Design the joint between a spray drone's landing leg and its skid, of which 1,600 are needed a year. The skid is a 20 mm aluminium tube that runs straight through; the leg is an 18 mm aluminium tube square to it, which ends 10 mm from the skid's axis and has a 4.5 mm cross hole 31 mm from that axis, drilled parallel to the skid. A hard landing puts 295 N on each leg, which leans 22.5° from vertical, and the ground lies 21 mm below the skid's axis in wet, chemically treated crops.

Two crossing sockets would mean much cutting from solid, and 1,600 a year pay for a mould. I use PA6-GF30, moulded round three side cores: two meet in the skid bore and one forms the leg bore.

Both sockets have nominal 3 mm walls. The skid part is 26 mm across and 40 mm long, so it clears the ground by 8 mm. The leg socket reaches 42 mm from the skid's axis, 11 mm past the bolt.

The bores open toward their mouths by 0.6° a side so that the cores draw. Their tight ends lie deep inside, and adhesive fills the taper round the skid. The leg bore opens into the skid bore, so the leg's end lands on the skid tube and the axial load passes from metal to metal. The bolt then only keeps the leg in. Its hole is drilled in a jig, which saves another core.

The model, in build123d:

```python
"""Skid tee."""

import math
from collections import namedtuple
from functools import cache
from build123d import *

Drill = namedtuple("Drill", "at along d depth tap tap_depth ream countersink", defaults=(0, 0, 0, 0))
BACK = (0, 1, 0)
BASE = (Align.CENTER, Align.CENTER, Align.MIN)
CLEAR = {3: 3.4, 4: 4.5, 5: 5.5}


def tan(degrees):
    return math.tan(math.radians(degrees))


SKID_D = 20
LEG_D = 18
TEE_L, TEE_WALL, TEE_BRANCH, TEE_BOLT = 40, 3, 42, 31
TEE_HOLES = [Drill((0, -LEG_D / 2 - TEE_WALL, TEE_BOLT), BACK, CLEAR[4], LEG_D + 2 * TEE_WALL + 1)]


def outline(points, plane=Plane.XY, radius=0, hollows=(), hollow_radius=0):
    """A closed outline with rounded corners; those listed as hollows take the cutter's radius."""
    with BuildSketch(plane) as sketch:
        with BuildLine():
            Polyline(*points, close=True)
        make_face()
        if radius:
            for corner in points:
                fillet(sketch.vertices().sort_by_distance(corner)[0], hollow_radius if corner in hollows else radius)
    return sketch.sketch


def drill(holes):
    """Cuts drilled holes, with their points, in the part that is being built. Threads are plain, at the major diameter."""
    for h in holes:
        r, mouth = (h.ream or h.d) / 2, max(h.tap, h.ream, h.d) / 2
        steps = [(mouth, -0.01), (mouth, h.tap_depth), (r, h.tap_depth)] if h.tap else [(r, -0.01)]
        if h.countersink:
            steps = [(h.countersink / 2, -0.01), (h.countersink / 2, 0), (r, h.countersink / 2 - r)]
        plane = Plane(h.at, z_dir=h.along)
        section = outline([(0, -0.01), *steps, (r, h.depth), (0, h.depth + r / tan(59))], Plane(h.at, plane.x_dir, -plane.y_dir))
        revolve(section, Axis(h.at, h.along), mode=Mode.SUBTRACT)


@cache
def tee_cores():
    """The bores of a tee, drafted: the skid's two halves along y, and the leg's along z."""
    cores = []
    for plane, d, length in ((Plane.XZ, SKID_D, TEE_L / 2), (Plane.ZX, SKID_D, TEE_L / 2), (Plane.XY, LEG_D - 0.05, TEE_BRANCH)):
        with BuildPart(plane) as core:
            Cone(d / 2 + 0.05, d / 2 + 0.05 + length * tan(0.6), length, align=BASE)
        cores.append(core.part)
    return [*cores[:2], cores[2] - cores[:2]]


@cache
def make_skid_tee(holes=True):
    with BuildPart() as tee:
        Cylinder(SKID_D / 2 + TEE_WALL, TEE_L, rotation=(90, 0, 0))
        Cylinder(LEG_D / 2 + TEE_WALL, TEE_BRANCH, align=BASE)
        add(tee_cores(), mode=Mode.SUBTRACT)
        drill(TEE_HOLES if holes else [])
    return tee.part


result = make_skid_tee()
```
